A small DC motor drives the wheel of a robot vacuum through a gear train. This piece sits on the motor's shaft and turns the first gear. Heights are measured from the motor's mounting face.
- Shaft: 2 mm, knurled to a mean of 2.04 mm from 4.4 to 8.0 mm.
- Mating gear: 33 teeth, normal module 0.4, pressure angle 20 degrees, left-hand helix of 20 degrees, profile shift -0.3. It lies between 4.9 and 7.9 mm, with its axis 9.36 mm from the shaft's.
- Reduction 3 to 1.
- Torque 15 mN m with the motor stalled; up to 6,300 rpm, both ways.
- A lid closes the space 9.7 mm above the motor's face.
- It must not slip on the shaft. Greased.
- 200,000 a year.

Three to one against 33 teeth means 11 teeth, with a right-hand helix. So few teeth would be undercut, so I shift the profile outward by 0.3, which the mating gear's shift of -0.3 allows at the same centres. The root circle is then 3.9 mm across and leaves 0.96 mm of wall round the 2 mm bore.

That thin wall has to hold a press fit for years. Plastic would creep and let go, so the pinion is free-cutting brass. It is turned and reamed from bar in one chucking, then hobbed on its bore so that the teeth run true to the shaft.

At stall the teeth carry 15 mN m / 2.34 mm = 6.4 N, which is little for brass. The length is 3.8 mm: it starts 0.5 mm below the mating gear and ends 0.3 mm above it, so the full 3 mm face stays in mesh through the end play.

The shaft enters the bore at the end toward the motor, where a sharp 2 mm edge would meet the 2.04 mm knurl with no lead and could start the press crooked. A 0.15 mm chamfer opens that mouth to 2.3 mm and still leaves 3.45 mm of the knurl's 3.6 mm in the bore's grip. The other end has the same chamfer, so the pinion goes on either way up. The lathe's second spindle holds the piece at parting-off while the second chamfer is cut.

The part in CadQuery (millimetres):

```python
"""Pinion. z = 0 is its end toward the motor, 4.4 mm above the motor's face; z points away from the motor."""

import math
import cadquery as cq

LEAD_IN = 0.15
MODULE, COUNT, SHIFT = 0.4, 11, 0.3
HELIX = 20
PRESSURE_ANGLE = 20
THINNING = 0.06  # each gear's half of the backlash
PINION_LENGTH = 3.8
PINION_BORE = 2


def polar(radius, angle):
    return radius * math.cos(math.radians(angle)), radius * math.sin(math.radians(angle))


pitch = MODULE * COUNT / 2 / math.cos(math.radians(HELIX))
tip = pitch + MODULE * (1 + SHIFT)
root = pitch - MODULE * (1.25 - SHIFT)


def teeth():
    """Involute teeth with round roots; the first tooth lies on x."""
    transverse, slope = 2 * pitch / COUNT, math.tan(math.radians(PRESSURE_ANGLE))
    base = pitch * math.cos(math.atan(slope * transverse / MODULE))
    thickness = transverse * (math.pi / 2 + 2 * SHIFT * slope) - THINNING

    def involute(radius):
        angle = math.acos(min(base / radius, 1))
        return math.tan(angle) - angle

    def half(radius):
        return math.degrees(thickness / (2 * pitch) + involute(pitch) - involute(radius))

    foot = root + 0.25 * MODULE
    radii = [foot + (tip - foot) * k / 6 for k in range(7)]
    outline = cq.Workplane("XY").moveTo(*polar(foot, -half(foot)))
    for k in range(COUNT):
        middle = 360 * k / COUNT
        outline = (
            outline.spline([polar(r, middle - half(r)) for r in radii[1:]], includeCurrent=True)
            .threePointArc(polar(tip, middle), polar(tip, middle + half(tip)))
            .spline([polar(r, middle + half(r)) for r in radii[-2::-1]], includeCurrent=True)
            .threePointArc(
                polar(root, middle + 180 / COUNT),
                polar(foot, middle + 360 / COUNT - half(foot)),
            )
        )
    return outline.close()


# right-handed teeth
twist = math.degrees(PINION_LENGTH * math.tan(math.radians(HELIX)) / pitch)
pinion = teeth().twistExtrude(PINION_LENGTH, twist)

# the shaft can enter at either end
radius = PINION_BORE / 2
bore = (
    cq.Workplane("XZ")
    .polyline(
        [
            (0, 0),
            (radius + LEAD_IN, 0),
            (radius, LEAD_IN),
            (radius, PINION_LENGTH - LEAD_IN),
            (radius + LEAD_IN, PINION_LENGTH),
            (0, PINION_LENGTH),
        ]
    )
    .close()
    .revolve(360, (0, 0, 0), (0, 1, 0))
)

result = pinion.cut(bore)
```
